Please design the plate that carries the friction block in a truck disc brake and passes its drag to the carrier. We need 400,000 a year, two per brake.

Datum is the axle's centre, y along the disc's rim, z outward.
- Carrier ledges at z = 143, from y = ±86 outward. Abutments at y = ±107.85, with R10 roots, up to z = 190. Drag: 58 kN against either one. With everything worn, the plate's front stands 3.5 mm past their ends.
- Between the ledges the carrier's top arches from z = 130 at y = ±71 to 135 in the middle.
- Pad room is 30 mm, of which the friction block takes 22. Its three 13.6 mm pegs sit at (-78, 180), (0, 160) and (78, 180).
- Two 10 mm pins enter 5 mm deep at (±45, 173), loosely.
- A leaf spring presses on the top edge at (±61, 211). Its ends are forks, 8.6 mm wide inside, open outward from y = ±66; keep it from shifting lengthwise.
- A wear contact needs a 10 mm opening in the top edge at y = 22.

Expect salt water and heat.

The room left beside the friction block sets the thickness: 8 mm. Drag bears on about 35 mm of straight end edge, so 58,000 / (35 x 8) = 207 MPa when new, which S355 steel takes. With everything worn only 4.5 mm of the thickness still bear, at 368 MPa, so the edge may yield slightly. The plate is 215 mm long, 0.35 mm short of each abutment, and its lower corners are R11 to clear the R10 roots.

Between the ledges the lower edge drops to follow the carrier's arch. The top follows a 220 mm radius. A round lug at each side stands up through the spring's fork, so the spring can't shift along the plate. The notch for the wear contact is 12 mm wide.

The outline and the five larger holes are blanked and pierced in one stroke: 14 mm for the pegs, 12 mm for the loose pins. Each lug also has an 8 mm hole. Only 5.5 mm of steel surrounds it, less than the thickness, so it is drilled. Paint protects the plate.

CAD program (CadQuery, mm):

```python
"""Backplate.

Origin on the axle's centre, at the plate's back. The brief's y and z are x and y here;
z runs through the thickness, toward the friction block.
"""

from math import hypot
import cadquery as cq

PLATE_T = 8
PAD_HALF, PAD_R, LEDGE_Y, LEDGE_Z = 107.5, 220, 86, 143
LUG_Y, LUG_Z, LUG_R, LUG_HOLE = 77, 213, 9.5, 8
NOTCH_Y = 22  # for a wear contact
TAPPET_Z = 173  # the friction radius
PAD_PIN_Y = 45
PAD_PIN_HOLE = 12
KEY_HOLES, KEY_HOLE_D = [(-78, 180), (0, 160), (78, 180)], 14  # the lining keys into these
PAD_FOOT = 132
PAD_ARCH = 6
LEDGE_R = 10


def mirrored(half):
    """A whole outline from the half with positive first coordinates."""
    return half + [(-u, *rest) for u, *rest in reversed(half) if u]


def at_lug_root(edge):
    """Whether an upright edge lies where a lug meets the rim."""
    c = edge.Center()
    on_lug = abs(hypot(abs(c.x) - LUG_Y, c.y - LUG_Z) - LUG_R) < 0.01
    return on_lug and abs(hypot(c.x, c.y) - PAD_R) < 0.01


# a third number is that corner's own radius
lower = mirrored([
    (0, PAD_FOOT + PAD_ARCH, 200),
    (68, PAD_FOOT, 8),
    (LEDGE_Y - 7, LEDGE_Z, 5),
    (PAD_HALF, LEDGE_Z, LEDGE_R + 1),
    (PAD_HALF, 240),
])

plate = cq.Workplane("XY").polyline([p[:2] for p in lower]).close().extrude(PLATE_T)
for u, v, *own in lower:
    if own:
        corner = cq.selectors.NearestToPointSelector((u, v, PLATE_T / 2))
        plate = plate.edges("|Z").edges(corner).fillet(own[0])

plate = plate.intersect(cq.Workplane("XY").circle(PAD_R).extrude(PLATE_T))
plate = plate.edges("|Z").edges(">Y").fillet(4)

notch = cq.Workplane("XY").center(NOTCH_Y, PAD_R).slot2D(14 + 12, 12, 90).extrude(PLATE_T)
plate = plate.cut(notch)
plate = plate.edges("|Z").filter(lambda e: e.Center().y > PAD_R - 5).fillet(4)

lug = cq.Workplane("XY").center(LUG_Y, LUG_Z).circle(LUG_R).extrude(PLATE_T)
plate = plate.union(lug).union(lug.mirror("YZ"))
plate = plate.edges("|Z").filter(at_lug_root).fillet(4)

result = (
    plate
    .faces(">Z").workplane(origin=(0, 0, 0))
    .pushPoints([(LUG_Y, LUG_Z), (-LUG_Y, LUG_Z)]).hole(LUG_HOLE)
    .faces(">Z").workplane(origin=(0, 0, 0))
    .pushPoints([(PAD_PIN_Y, TAPPET_Z), (-PAD_PIN_Y, TAPPET_Z)]).hole(PAD_PIN_HOLE)
    .faces(">Z").workplane(origin=(0, 0, 0))
    .pushPoints(KEY_HOLES).hole(KEY_HOLE_D)
)
```
